A steel axle through the two walls of a prosthetic knee must not creep out sideways. Its ends are tapped M3, 7.5 mm deep, and lie level with the floors of round recesses, 11.2 mm across and 2.2 mm deep; the hole in the floor is 10 mm on the left and 9.5 mm on the right, each with a 0.3 mm chamfer, and a shoulder already stops the axle from moving right. Two retainers per knee, 3,000 a year, have to finish flush with the wall, since clothing slides over them, and they meet sweat and rain.

A plain disc, larger than the hole and screwed to the axle, is enough. It is 11 mm across, which leaves 0.2 mm of play in the recess. On the right the chamfered hole opens to 10.1 mm, so the disc overlaps the floor by 0.45 mm all round and keeps the axle from moving left. On the left the overlap is only 0.2 mm, but there the shoulder does the work and the disc mainly covers the end.

At 2.2 mm thick it finishes level with the wall. A countersunk M3 screw keeps its head flush too. Its cone takes 1.66 mm of the thickness and leaves 0.54 mm of straight 3.4 mm hole below. Stainless steel 303 resists sweat and turns cleanly, so the washer is countersunk, drilled and parted from bar. A 0.2 mm chamfer breaks the outer edge.

CAD program (OpenSCAD, mm):

```openscad
// End washer.

$fn = 96;

END_WASHER_D = 11;
END_WASHER_T = 2.2;
END_SCREW = 3;
END_SCREW_HEAD = 6.72;

bore = END_SCREW + 0.4;

// [diameter, z]
end_washer_profile = [
    [END_SCREW_HEAD, 0],
    [END_WASHER_D - 0.4, 0],
    [END_WASHER_D, -0.2],
    [END_WASHER_D, -END_WASHER_T],
    [bore, -END_WASHER_T],
    [bore, (bore - END_SCREW_HEAD) / 2]
];

module end_washer() {
    rotate_extrude()
        polygon([for (p = end_washer_profile) [p[0] / 2, p[1]]]);
}

end_washer();
```
